- Holds a robot's turning neck column down in its two ball bearings.
- Datum: the lower face of the lower bearing's inner ring, on the column's axis.
- That ring has a 15 mm bore and is 17.9 mm outside. The fixed outer ring begins at 21.2 mm and must not be touched.
- The column ends 0.5 mm above the datum, inside the ring, with an M5 thread 12 mm deep. One M5 × 14 cap screw, head 8.5 mm across, comes from below.
- From 3 mm below the datum, the room is a fixed hole of 20 mm.
- The part turns ±50° with the column. Worst load: someone lifts the whole 5 kg product by its head, 50 N.
- Dry, indoors; 6 a year.

The screw must clamp the inner ring, not the column, so the cap is a flat disc that bridges the 0.5 mm gap. Its diameter is 17.5 mm. That covers the ring's face from the 15 mm bore outward, 1.25 mm wide, and stays 1.85 mm clear of the fixed outer ring. It also turns freely in the 20 mm hole below.

Lifting the product puts 50 N on about 64 mm² of ring, under 1 MPa. The screw loads the disc far more. Tightened to 2 N m, with medium threadlocker, it clamps with about 2 / (0.2 × 0.005) = 2000 N. That is 31 MPa on the ring, and about 170 MPa of bending at the edge of the disc's hole. Aluminium 6061-T6 yields at 240 MPa or more, so it is strong enough at 2 N m, but not at the 5.5 N m that an M5 screw often gets in steel. The thickness of 4 mm is more than the 3.25 mm from the screw head's edge to the ring, so the disc hardly dishes when tightened. It also leaves 14 − 4 − 0.5 = 9.5 mm of screw in the column.

I turn it from bar, drill it 5.5 mm and part it off. The face made before parting is the true one, and it goes against the bearing.

The model, in build123d:

```python
"""Column cap. Z = 0 is the face against the bearing's inner ring, the brief's datum, and Z points down."""

import math
from functools import cache
from build123d import *

CLEAR = {2: 2.4, 3: 3.4, 4: 4.5, 5: 5.5}
COLUMN_NECK_D = 17.5
sin = lambda angle: math.sin(math.radians(angle))
cos = lambda angle: math.cos(math.radians(angle))


def outline(corners):
    """A face through corners (u, v), or (u, v, radius) where one is rounded."""
    points, bends = [Vector(*c[:2]) for c in corners], []
    for k, (p, corner) in enumerate(zip(points, corners)):
        a, b = (points[k - 1] - p).normalized(), (points[(k + 1) % len(points)] - p).normalized()
        half, r = a.get_angle(b) / 2, corner[2] if len(corner) > 2 else 0
        bends += [(p + a * r * cos(half) / sin(half), p + (a + b).normalized() * (r / sin(half) - r), p + b * r * cos(half) / sin(half)) if r else (p,)]
    edges = []
    for before, here in zip(bends[-1:] + bends, bends):
        edges += [Edge.make_line(before[-1], here[0])] if (before[-1] - here[0]).length > 1e-6 else []
        edges += [Edge.make_three_point_arc(*here)] if len(here) > 1 else []
    return Face(Wire(edges))


def rectangle(u0, u1, v0, v1, radius=0):
    return [(u, v, radius)[:3 if radius else 2] for u, v in ((u0, v0), (u1, v0), (u1, v1), (u0, v1))]


def turned(profile):
    """A solid turned about Z from its profile of (radius, z)."""
    return Solid.revolve(Plane.XZ * outline(profile), 360, Axis.Z)


def piece(builder):
    """The finished piece; chips that its cuts have freed are dropped."""
    return Part([max(builder.part.solids(), key=lambda s: s.bounding_box(optimal=False).diagonal)])


CAP_T = 4


@cache
def make_column_cap():
    with BuildPart() as p:
        add(turned(rectangle(CLEAR[5] / 2, COLUMN_NECK_D / 2, 0, CAP_T)))
    return piece(p)


result = make_column_cap()
```
